Four of these uprights fill the load backrest of a forklift and stop boxes from sliding through it toward the mast. Each stands between a cross bar, whose top is the datum, and the frame's top member, whose underside is 605 mm higher. Bar and frame are flush at the front, 60 and 80 mm deep. The uprights stand 230 and 384 mm to either side of the middle; a centre plate ends at 168 mm and the frame's sides begin at 535. Cameras beside the backrest need an open view. When the brakes close at speed, 1,800 kg of goods press backward at 0.17 g, 3.0 kN, and in the worst case on one upright alone. 400 are needed a year.

The push comes from the front, so I stand a flat bar on edge: 50 mm deep and only 8 wide, which hides little of the view. With all 3.0 kN at mid-height and the ends taken as free to turn, the moment is 3.0 x 605/4 = 454 N m. Over 3,333 mm³ that is 136 MPa, within the 235 of plain mild steel. Laid flat, the same bar would bend at once.

It is sawn to 605 mm and welded at both ends, with no holes and no other work. At 50 mm it is shallower than the cross bar, which leaves 10 mm behind it for the weld. The widest opening left beside it is 147 mm.

CAD program (CadQuery, mm):

```python
"""Backrest slat."""

import cadquery as cq

FORK_TOP = 460
REST_T = 10
REST_BAR_Z = 1207
REST_TOP = FORK_TOP + 1372

SLAT_L = REST_TOP - REST_BAR_Z - 2 * REST_T

result = cq.Workplane("XY").box(50, 8, SLAT_L, centered=(False, True, False))
```
